This arm carries a mower's right front wheel and swings 8° up and 3° down. Datum: the axle's height on the centre plane; x outboard, y to the rear.

- Pivot: 8 mm pin along y at x = 18, in collar bushes 10 mm outside with 1 mm collars, between walls about 30.5 apart.
- Axle: 12 mm, along x, gripped from x = 82 to 112 by a cap from below with M4 screws at x = 92.5 and 105.5, y = ±9.5. A 5.5 mm lead leaves its inner end at x = 79 and runs inboard.
- Strut: eye 8 wide, centred at (99, 21, 6), on an M4 shoulder screw along y.
- Stops above: bump at x = 46, z = 14; droop from x = 6 inward, z = 10.7.
- Sensor magnet, 6 × 3, facing up at x = 43.
- Boot opening at x = 71 to 72: y ±14.2, z from -10.8 to 12.8; beyond y = ±11, rubber buffers fill it up to z = -8.2.

Worst landing: 275 N up at x = 193, with the strut pushing down 160 N. Wet and muddy. 50,000 a year.

Bearing seat, half bore, strut boss and stop faces all belong to one stiff piece, and 50,000 a year pays for a die, so it is cast in A380 and powder coated with the fits masked.

The arm is a channel open downward, 28 wide and 18 high, with a 3.2 mm top. It passes the boot's lip with 0.2 mm at each side but 2.8 mm above. Below, its walls stand 0.2 mm over the boot's buffers, and the channel between them is open. So the boot holds off clumps and doesn't seal out water or mud. The lead lies inside the channel. At x = 82 it becomes a block 9 high with the axle's upper half bore. There the arm bears the landing without the axle's help: 275 × 111 - 160 × 17 = 27.8 N m on about 267 mm³ gives 104 MPa, roughly two thirds of the alloy's yield.

The heel runs inboard of the pivot to x = 4, so it rises against the droop stop as the wheel falls. The strut's boss has 1° of draft and ends at y = 16.8 at the screw's height, 0.2 mm short of the eye. The pivot bore is reamed to 10 mm, and five M4 holes are drilled and tapped in a jig. The magnet sits flush in a cast pocket.

The model, in CadQuery:

```python
"""Right arm. It is drawn as a left arm, with x outboard from the brief's datum, and mirrored at the end: in the result, outboard is -x."""

import math
import cadquery as cq

WHEEL_R = 85
FRONT_Y = -207
FRONT_HUB_X = 113
ARM_PIVOT_X = 18
PITCH = {3: 0.5, 4: 0.7, 8: 1}
SIDES = (1, -1)


def tan(degrees):
    return math.tan(math.radians(degrees))


def block(x0, x1, y0, y1, z0, z1, draft=0, r=0):
    profile = cq.Sketch().rect(x1 - x0, y1 - y0)
    if r:
        profile = profile.vertices().fillet(r)
    return (
        cq.Workplane("XY", origin=((x0 + x1) / 2, (y0 + y1) / 2, z0))
        .placeSketch(profile)
        .extrude(z1 - z0, taper=draft)
    )


ARM_HALF = 14
AXLE_D = 12
CLAMP_HALF = 14.5
CLAMP_TOP = 9
CLAMP_PITCH = 9.5
FRONT_CLAMP, FRONT_CLAMP_XS = (82, FRONT_HUB_X - 1), (92.5, 105.5)
STRUT_X = 99
STRUT_Y = -186
STRUT_FOOT = 91
ARM_TOP, ARM_HEEL = 10, 4
DROP_X = 43
MAGNET, MAGNET_SEAT = (6, 3), 6.15


def make_left_arm():
    # arm body, widest at z = 0, with a sloping heel
    x0, x1 = ARM_HEEL, FRONT_CLAMP[0] - 1
    length, width = x1 - x0, 2 * ARM_HALF
    side = (
        cq.Sketch()
        .polygon([(0, 4), (10, -8), (90, -8), (90, 12), (0, 12), (0, 4)])
        .vertices(cq.selectors.NearestToPointSelector((10, -8, 0)))
        .fillet(6)
    )
    arm = (
        cq.Workplane("XY", origin=((x0 + x1) / 2, 0, -8))
        .rect(length - 0.5, width - 0.5)
        .workplane(offset=8)
        .rect(length, width)
        .workplane(offset=ARM_TOP)
        .rect(length - 0.6, width - 0.6)
        .loft(ruled=True)
        .intersect(cq.Workplane("XZ").placeSketch(side).extrude(20, both=True))
    )

    # axle clamp
    arm = arm.union(
        block(FRONT_CLAMP[0] - 3, FRONT_CLAMP[1], -CLAMP_HALF, CLAMP_HALF, 0, CLAMP_TOP, 1.5, 2)
    )

    # strut eye
    eye = STRUT_FOOT - WHEEL_R + 5.5
    front = (
        cq.Sketch()
        .polygon([
            (STRUT_X - 6, 0),
            (STRUT_X + 6, 0),
            (STRUT_X + 5.6, eye),
            (STRUT_X - 5.6, eye),
            (STRUT_X - 6, 0),
        ])
        .vertices(">Y")
        .fillet(5)
    )
    arm = arm.union(
        cq.Workplane("XZ", origin=(0, 10, 0))
        .placeSketch(front)
        .extrude(-10)
        .intersect(block(80, 120, 10, STRUT_Y - FRONT_Y - 4.1, 0, 20, 1))
    )

    # hollow underside and axle seat
    arm = (
        arm.cut(block(ARM_HEEL + 3, FRONT_CLAMP[0] - 3.5, -ARM_HALF + 3.6, ARM_HALF - 3.6, -9, ARM_TOP - 3.2, 2.5, 1.5))
        .cut(cq.Workplane("YZ", origin=(75, 0, 0)).circle(AXLE_D / 2).extrude(40))
        .cut(block(75, FRONT_CLAMP[0], -7, 7, -9, 0, 3))
    )

    # magnet boss and seat
    seat_z = ARM_TOP - MAGNET[1]
    seat_depth = MAGNET[1] + 1
    arm = arm.union(
        cq.Workplane(obj=cq.Solid.makeCone(
            5.2, 5.2 - 3 * tan(5), 3, cq.Vector(DROP_X, 0, ARM_TOP - 2), cq.Vector(0, 0, -1)
        ))
    ).cut(
        cq.Workplane(obj=cq.Solid.makeCone(
            MAGNET_SEAT / 2, MAGNET_SEAT / 2 + seat_depth * tan(1.5), seat_depth, cq.Vector(DROP_X, 0, seat_z)
        ))
    )

    # pivot bore and clamp screws
    clamp_screws = [(x, s * CLAMP_PITCH) for x in FRONT_CLAMP_XS for s in SIDES]
    arm = arm.cut(
        cq.Workplane("XZ", origin=(ARM_PIVOT_X, 0, 0)).circle(5).extrude(ARM_HALF + 1, both=True)
    ).cut(
        cq.Workplane("XY", origin=(0, 0, -0.5)).pushPoints(clamp_screws).circle(2).extrude(14)
    )

    # tapped hole for the strut, with the drill's point
    core = 4 - PITCH[4]
    return arm.cut(
        cq.Workplane("XY", origin=(STRUT_X, STRUT_Y - FRONT_Y - 4.2, STRUT_FOOT - WHEEL_R))
        .polyline([
            (0, 0.5),
            (2, 0.5),
            (2, -7),
            (core / 2, -7),
            (core / 2, -10 + 0.3 * core),
            (0, -10),
        ])
        .close()
        .revolve(360, (0, 0, 0), (0, 1, 0))
    )


result = make_left_arm().mirror("YZ")
```
